Inside a welded 2 mm aluminium lamp housing we need the part that carries the equipment and keeps rain in the open lamp bay away from the electrics. 120 a year.

Coordinates start at the middle of the housing's back: u along, w up, v forward. Roof and floor are at w = ±388 inside. The front's inner face is at v = 136 and slopes back by 20 mm between w = 315 and 390. Its window opening spans u = ±440.

Twelve level lamps lie at v = 94, 48 mm apart, centred on w = -60. Their 22 mm holders plug in from the dry side at the -u end. Reflectors lie 24 mm behind the lamp axes. Ballasts 28 mm high and a circuit board go behind those. Blocks 12 mm thick hang under the roof from u = 373 to 443, both ends.

The equipment weighs about 8 kg; allow 3 g.

One folded sheet can be both shelf and bulkhead. I use 2 mm 5052, the housing's own alloy and thickness, so that it welds in easily.

The flat lies at v = 70, where the reflectors need it, and leaves 68 mm behind for ballasts, board and wiring. Both ends fold forward by 66 mm to the housing's front. They stand at u = ±444, just outside the opening, and close off the lamp bay at its ends. Their upper corners are cut along the front's slope. Top and bottom fold back by 35 mm and give flanges to weld to roof and floor. The folds also stiffen the sheet against 240 N of shaking equipment.

The top flange stops at u = ±372, 1 mm short of the blocks; at ±360 it would leave a hole of 13 x 12 mm beside each. Beyond it the flat ends at w = 376, under the blocks.

In front of their bends the ends run from w = -387 to 387, 1 mm from floor and roof. If they kept the height of their bends, from -383 to 376, rain would get past them through gaps of 5 mm at the floor and 12 mm at the roof, in front of the blocks. The lower front corner is cut off by 2 mm to clear the bend in the housing.

The -u end has twelve 22.2 mm holes for the holders. All other holes, for studs, nuts, standoffs and probes, are cut in the flat by the same laser run.

Of the six 4 mm holes for cable clips at w = 331, each housing uses three and leaves three open. After painting, neutral-cure silicone sealant closes these three and the gaps that remain along the floor, roof and front and round the blocks. It also fills the two lower corners, where the bends leave about 9 x 5 mm open, and the lower end of the M10 thread in each block, which lies across the sheet's top edge.

The model, in CadQuery:

```python
"""Tray. With its ends folded forward to the shell's face, it is the bulkhead between the open lamp bay and the electrics."""

import math
import cadquery as cq

CLINCH_HOLE = {4: 5.4, 5: 6.4}
STANDOFF_HOLE = {3: 4.2, 5: 7.1}
SKIN = 2
DEPTH = 138
HALF_H = 390
CREASE_W = 315
BEVEL_V = 118
WINDOW_W = -60
LAMP_COUNT = 12
LAMP_PITCH = 48
LAMP_V = 94
LAMP_W = [WINDOW_W + LAMP_PITCH * (k - (LAMP_COUNT - 1) / 2) for k in range(LAMP_COUNT)]
TRAY_U = 446
TRAY_V = 70
MIRROR_LAMPS = 4
MIRROR_SCREWS = (680, LAMP_PITCH * (MIRROR_LAMPS - 1))
MIRROR_W = [WINDOW_W + k * MIRROR_LAMPS * LAMP_PITCH for k in (-1, 0, 1)]
RAIL_SCREW_U = 431
RAIL_SCREW_W = (-240, 0, 240)
HOLDER_D = 22
BALLAST_U = -235
BALLAST_HOLES = 350
BALLAST_W = [w + LAMP_PITCH / 2 for w in LAMP_W]
BUS_AT = (170, -36)
BUS_HOLES = (76, 96, 2, 7)
COVER_POSTS, COVER_POST_D = [(-30, LAMP_W[5]), (-30, LAMP_W[10])], 12  # welded into the tray and dressed flush
UV_PROBE, HEAT_PROBE, COVER_SWITCH = (0, LAMP_W[-2]), (-115, 265), (45, 266)  # the UV probe looks through its reflector at a lamp
PANEL_EARTH = (100, 275)
BOARD_EARTH = (255, 285)
TRAY_BOND = (280, 250)


def grid(dx, dy, nx=2, ny=2, centre=(0, 0)):
    return [(centre[0] + dx * (i - (nx - 1) / 2), centre[1] + dy * (j - (ny - 1) / 2)) for i in range(nx) for j in range(ny)]


TRAY_LIP, NUT_PLATE = 372, (70, 90, 12)  # the top flange ends 1 mm short of the blocks
MIRROR_NUTS = [p for w in MIRROR_W for p in grid(*MIRROR_SCREWS, centre=(0, w))]
RAIL_NUTS = [(RAIL_SCREW_U, WINDOW_W + w) for w in RAIL_SCREW_W]
BALLAST_STUDS = [p for w in BALLAST_W for p in grid(BALLAST_HOLES, 0, 2, 1, (BALLAST_U, w))]  # their heads lie flush under the reflectors
SWITCH_STUDS = grid(36, 0, 2, 1, COVER_SWITCH)
TRAY_EARTHS = [PANEL_EARTH, TRAY_BOND, BOARD_EARTH]
LOOM_W, LOOM_CLIPS = 345, {1: (-360, -220, -90), -1: (360, 240, 108)}
LOOM_STUDS = {s: [(u, LOOM_W - 14) for u in LOOM_CLIPS[s]] for s in LOOM_CLIPS}  # a housing uses one side's three; sealant closes the others

h, v, face, wall = HALF_H - SKIN, TRAY_V, DEPTH - SKIN, TRAY_U - SKIN
top, low, lip = h - NUT_PLATE[2], 5 - h, wall - 8
head, foot, step = h - 1, 1 - h, v + 4  # in front of their bends, the ends reach to 1 mm from roof and floor
bevel = face - (DEPTH - BEVEL_V) * (head - CREASE_W) / (HALF_H - CREASE_W) - 0.4

inner, outer = SKIN, 2 * SKIN  # bend radii
c = math.sqrt(0.5)


def flange(half_length):
    """The top flange with its bend, folded back from the tray."""
    y, z = h - outer, v - outer  # bend centre
    return (
        cq.Workplane("YZ")
        .moveTo(y, v)
        .threePointArc((y + outer * c, z + outer * c), (h, z))
        .lineTo(h, v - 35)
        .lineTo(h - SKIN, v - 35)
        .lineTo(h - SKIN, z)
        .threePointArc((y + inner * c, z + inner * c), (y, v - SKIN))
        .close()
        .extrude(half_length, both=True)
    )


# floor of the tray, with its holes
half = [(lip, outer - h), (lip, low), (wall - inner, low), (wall - inner, top), (TRAY_LIP, top), (TRAY_LIP, h - outer)]
floor = (
    cq.Workplane("XY", origin=(0, 0, v - SKIN))
    .polyline(half + [(-u, w) for u, w in half[::-1]])
    .close()
    .pushPoints(MIRROR_NUTS + RAIL_NUTS)
    .circle(CLINCH_HOLE[4] / 2)
    .pushPoints([*BALLAST_STUDS, *SWITCH_STUDS, HEAT_PROBE, *LOOM_STUDS[1], *LOOM_STUDS[-1]])
    .circle(4 / 2)
    .pushPoints(grid(*BUS_HOLES, BUS_AT))
    .circle(STANDOFF_HOLE[3] / 2)
    .pushPoints([UV_PROBE])
    .circle(12.5 / 2)
    .pushPoints(COVER_POSTS)
    .circle(COVER_POST_D / 2)
    .pushPoints(TRAY_EARTHS)
    .circle(5 / 2)
    .extrude(SKIN)
)

# ends, folded forward; the left one holds the lamps
end = [
    (low, v + inner), (top, v + inner), (top, step), (head, step), (head, bevel), (CREASE_W - 2, face),
    (foot + 2, face), (foot, face - 2), (foot, step), (low, step),
]
right_end = cq.Workplane("YZ", origin=(wall, 0, 0)).polyline(end).close().extrude(SKIN)
left_end = (
    cq.Workplane("YZ", origin=(-TRAY_U, 0, 0))
    .polyline(end)
    .close()
    .pushPoints([(w, LAMP_V) for w in LAMP_W])
    .circle((HOLDER_D + 0.2) / 2)
    .extrude(SKIN)
)

x, z = wall - inner, v + inner  # bend centre
end_bend = (
    cq.Workplane("XZ", origin=(0, top, 0))
    .moveTo(x, v - SKIN)
    .threePointArc((x + outer * c, z - outer * c), (TRAY_U, z))
    .lineTo(wall, z)
    .threePointArc((x + inner * c, z - inner * c), (x, v))
    .close()
    .extrude(top - low)
)

result = (
    floor
    .union(flange(TRAY_LIP))
    .union(flange(lip).mirror("XZ"))
    .union(end_bend)
    .union(end_bend.mirror("YZ"))
    .union(right_end)
    .union(left_end)
)
```
